- Shuts the hole through which chips are raked out of a band saw's hollow vise bed. It comes off only for cleaning.
- Datum: the bed's table surface and its centre line; y across, z up.
- The hole is 60 mm wide (y ±30) and runs from z -128 to -100.
- The end wall round it is milled flat. It reaches from z -150 up to z -93, where a nose juts out 28 mm, and is 129 mm wide at z -134.
- The wall has M8 threads, 14 mm deep, at y ±54, z -103 and -123.
- It meets loose chips and splashed coolant, without pressure. A seep does no harm, as it drains onto the saw's deck.
- Yearly need: 400.

Nothing presses on this cover, so it is a flat piece of 2 mm DC01 sheet, laser cut with its holes and painted against the coolant. It needs no bend and no tool of its own.

The blank is 128 x 40 mm. Its top edge lies at z -94, 1 mm under the nose, and its ends stay just inside the 129 mm wall. It laps the hole by 6 mm above and below and by 34 mm at each end, where the bolts sit. On a milled wall that lap keeps the chips in, and since a seep is allowed there is no gasket.

The four holes are 9 mm for M8 bolts, so the cover goes on without being lined up exactly.

CAD program (build123d, mm):

```python
"""Bed end cover."""

from build123d import *

CORE_COVER_SCREWS = [(y, z) for y in (-54, 54) for z in (-103, -123)]
X, Y, Z = Vector(1, 0, 0), Vector(0, 1, 0), Vector(0, 0, 1)
CUT = Mode.SUBTRACT
ON_BASE = (Align.CENTER, Align.CENTER, Align.MIN)


def facing(at, way, x=None):
    """A place whose z axis points along way."""
    way = Vector(way).normalized()
    across = Y if abs(way.X) > 0.9 else X
    return Location(Plane(Vector(at), x_dir=x or across - way * way.dot(across), z_dir=way))


def bosses(d, places, way, length, mode=Mode.ADD):
    with Locations(*[facing(p, way) for p in places]):
        Cylinder(d / 2, length, align=ON_BASE, mode=mode)


def holes(d, places, way, depth):
    bosses(d, places, way, depth, CUT)


def outline(points, plane=Plane.XY):
    """A closed sketch through (u, v) or (u, v, corner radius)."""
    with BuildSketch(plane) as sketch:
        Polygon(*[p[:2] for p in points], align=None)
        for u, v, radius in (p for p in points if len(p) == 3 and p[2]):
            fillet(sketch.vertices().sort_by_distance((u, v, 0))[0], radius)
    return sketch.sketch


def rect(u0, u1, v0, v1, radius=0):
    return [(u0, v0, radius), (u1, v0, radius), (u1, v1, radius), (u0, v1, radius)]


def prism(points, axis, start, end, mode=Mode.ADD):
    """An outline in (y, z), (x, z) or (x, y), extruded along "x", "y" or "z"."""
    plane, way = {"x": (Plane.YZ.offset(start), X), "y": (Plane.XZ.offset(-start), Y), "z": (Plane.XY.offset(start), Z)}[axis]
    extrude(outline(points, plane), end - start, dir=way, mode=mode)


with BuildPart() as part:
    prism(rect(-64, 64, -134, -94, 3), "x", 0, 2)
    holes(9, [(0, y, z) for y, z in CORE_COVER_SCREWS], X, 2)

result = part.part
```
